Datum: motor axis, z = 0 on the rim of the case above; x outward along the arm.
- Job: closes the underside of a drone's motor-driver case to IP55.
- Case rim: a 100 mm circle with a tail 64 mm wide, reaching x = −106.
- M3 threads in the rim: four on a 51 mm radius at 45, 125, 235 and 315 degrees, two at (−100.6, ±18.6).
- Gasket: 1 mm silicone, to be squeezed by a fifth.
- Board underside at z = 1.9. Its parts need 12 mm below it.
- A lamp cable may leave at (−82, 12.5) through a grommet for a 6 mm hole.
- Condensed water must get out, through a valve for a 6 mm hole.
- A bracket crosses below at z = −17.5. The head of its M5 screw, at (−57, 0), reaches up to z = −14.75.
- 3,000 a year.

A flat plate would leave the board's parts no room, so the lid is a dish. Its floor reaches z = −14, which gives 14 mm under the board and stays 3.5 mm above the bracket and 0.75 mm above the head of its screw. The walls are 1.8 mm, and the dish itself stiffens them.

The flange follows the case's rim and is 2.5 mm thick. A 0.8 mm boss round each of the six screw holes touches the metal rim. The 1 mm gasket is therefore squeezed by exactly a fifth, and a heavy hand on the screwdriver can't crush it.

Two 6 mm holes go through the floor. One, under the motor, takes the drain valve. The other takes the lamp's grommet, or a plug on arms without a lamp, so one moulding serves all six arms.

Cooling goes through the case, so the lid may be plastic. Glass-filled polyamide is light and moulds complete, holes included, from one simple tool.

CAD program (CadQuery, mm):

```python
"""Driver lid. Here z = 0 lies 15 mm above the case's rim, so the rim is at z = -15."""

import math
import cadquery as cq

CLEAR = {3: 3.4, 4: 4.5, 5: 5.5}  # clearance holes
CASE_RIM_R = 50
CASE_Z = -15
CASE_TAIL = [(-30, -32), (-30, 32), (-96, 32), (-106, 20), (-106, -20), (-96, -32)]
LUG_R, LUG_ANGLES = CASE_RIM_R + 1, (45, 125, 235, 315)
CASE_LUGS = [(LUG_R * math.cos(math.radians(a)), LUG_R * math.sin(math.radians(a))) for a in LUG_ANGLES]
LID_SCREWS = [*CASE_LUGS, (-100.6, 18.6), (-100.6, -18.6)]
LUG_D = 8
LID_DRAIN = (35, 0)
LAMP_PORT = (-82, 12.5)
GASKET_GAP = 0.8
STANDOFF_D = 5.2
LID_Z, LID_FLANGE, LID_BOTTOM, LID_WALL = CASE_Z - GASKET_GAP, 2.5, -29, 1.8
VENT_D = 6


def tan(degrees):
    return math.tan(math.radians(degrees))


def lid_dish(wall):
    bottom = LID_BOTTOM + wall
    bowl = (
        cq.Workplane("XZ")
        .polyline([(0, LID_Z), (46.5 - wall, LID_Z), (46.3 - wall, -23 + wall / 2), (42 - wall / 2, bottom), (0, bottom)])
        .close()
        .revolve(360, (0, 0), (0, 1))
    )
    length, width = 71 - 2 * wall, 60 - 2 * wall
    narrowing = 2 * (LID_Z - bottom) * tan(8)
    tail = (
        cq.Workplane("XY", origin=(-55.5, 0, LID_Z))
        .rect(length, width)
        .workplane(offset=bottom - LID_Z)
        .rect(length - narrowing, width - narrowing)
        .loft(ruled=True)
    )
    return bowl.union(tail)


flange = (
    cq.Workplane("XY", origin=(0, 0, LID_Z))
    .circle(CASE_RIM_R)
    .extrude(-LID_FLANGE)
    .polyline(CASE_TAIL)
    .close()
    .extrude(-LID_FLANGE)
    .pushPoints(CASE_LUGS)
    .circle(LUG_D / 2 + 1)
    .extrude(-LID_FLANGE)
    .pushPoints(LID_SCREWS)
    .circle(STANDOFF_D / 2)
    .extrude(GASKET_GAP)
    .pushPoints(LID_SCREWS)
    .circle(CLEAR[3] / 2)
    .cutThruAll()
)

vents = (
    cq.Workplane("XY", origin=(0, 0, LID_BOTTOM))
    .pushPoints([LID_DRAIN, LAMP_PORT])
    .circle(VENT_D / 2)
    .extrude(LID_WALL)
)

lid = flange.union(lid_dish(0)).cut(lid_dish(LID_WALL)).cut(vents)

result = lid
```
